Hold down the battery cell of a robot vacuum. It is a cylinder 18.6 mm across, lying level in the base, with a thin sleeve that must not be cut or dented.

Datum is the middle of the cell's axis, x across it. Two plastic bosses stand at x = ±14.5, with their tops level with the axis and pilots for 2.6 mm self-tapping screws, heads 4.9 mm across. Saddles and a rubber pad carry the cell from below, and the new pad pushes it up with up to 40 N, less as it settles. On one side a tower stands 22 mm from the axis.

Assembly is from above, after the cell is in. The cell must come out again when the screws are undone. It may get warm while charging. Annual need: 200,000.

An arch over the cell with an ear on each boss does this in one ABS moulding. A core reaches through the arch to form its bore.

The bore has the cell's own radius, 9.3 mm, so the pad's push spreads over the whole arch and nothing digs into the sleeve. The arch is 1.3 mm thick and about 10 mm wide. Each leg carries 20 N on 13 mm², or 1.5 MPa.

The ears bend more. From the leg's middle to the edge of the screw head is 2.1 mm, so the moment is 42 N·mm on a section of 10 × 1.3²/6 = 2.8 mm³. That is 15 MPa, under half of what ABS bears for a short time. It will relax somewhat, as the pad does.

The holes are 3.0 mm. The screw heads clear the arch by 1.5 mm, and the ears end at 17.7 mm, clear of the tower. Their corners are rounded to 2.5 mm.

The model, in CadQuery:

```python
"""Cell clamp."""

import cadquery as cq

THIN = 1.3
DRAFT = 1.0
CLEAR_D = 3.0
CELL_D = 18.6
CELL_SCREW_X = 14.5

r = CELL_D / 2

outline = cq.Sketch().rect(2 * (CELL_SCREW_X + 3.2), 10).vertices().fillet(2.5)
clamp = cq.Workplane("XY").placeSketch(outline).extrude(r + 2, taper=DRAFT)

strap = (
    cq.Workplane("XZ")
    .circle(r + THIN)
    .extrude(6, both=True)
    .union(cq.Workplane("XZ").rect(2 * CELL_SCREW_X + 10, 2 * THIN).extrude(6, both=True))
    .cut(cq.Workplane("XZ").circle(r).extrude(6, both=True))
)

holes = (
    cq.Workplane("XY")
    .pushPoints([(-CELL_SCREW_X, 0), (CELL_SCREW_X, 0)])
    .circle(CLEAR_D / 2)
    .extrude(THIN)
)

result = clamp.intersect(strap).cut(holes)
```
